This is the small front wheel of a household robot that weighs 4.2 kg with water. It rolls freely and is swivelled about an upright axis 9.5 mm ahead of its own, often on the spot, on parquet that it mustn't mark.

From the wheel's centre: it runs on a plain 3 mm stainless pin, 15 mm above the floor. The fork's cheeks stand 7.2 mm to each side at their root. The nearest fixed point above is the head of the fork's stem, 15.4 mm from the axis. Allow 41 N, the whole robot, for a moment. Speed is 0.31 m/s; there will be dust and some water, and nobody will ever oil it. One per robot, 50,000 robots a year.

No oil, a steel pin and damp dust point to acetal, which runs dry on stainless steel and hardly takes up water. The wheel is then its own bearing: 41 N on a 3 mm pin over 14 mm is 1 MPa.

The bore is 3.24 mm, loose enough for fine dust. The hub is 14 mm long and stands 0.3 mm proud of the rim on each side, so only its small faces can rub on the cheeks.

The tread is crowned. It is 30 mm across in the middle and falls away towards rounded edges, so the wheel pivots on a small patch and scrubs the parquet less. A solid wheel this thick would sink as it cools; hub and rim are joined by a 2.4 mm web instead, and the rim is 2 to 3 mm thick. Both sides are alike, so the mould parts in the middle and the wheel fits either way round.

CAD program (CadQuery, mm):

```python
"""Caster wheel, drawn lying on its side: the origin is its centre, and the pin runs along z."""

import cadquery as cq

CASTER_D = 30
CASTER_W = 14

r, half = CASTER_D / 2, CASTER_W / 2
quarter = [(1.62, half), (3.6, half), (3.75, 1.2), (r - 3.1, 1.2), (r - 2.95, half - 0.3), (r - 0.9, half - 0.3), (r - 0.05, 2.5)]  # crowned, so that it swivels on a point

wheel = (
    cq.Workplane("XZ")
    .polyline([*quarter, (r, 0), *((x, -z) for x, z in quarter[::-1])])
    .close()
    .revolve(360, (0, 0, 0), (0, 1, 0))
)

# the outer corners of the rim
wheel = wheel.edges(cq.selectors.RadiusNthSelector(-3)).fillet(1)

result = wheel
```
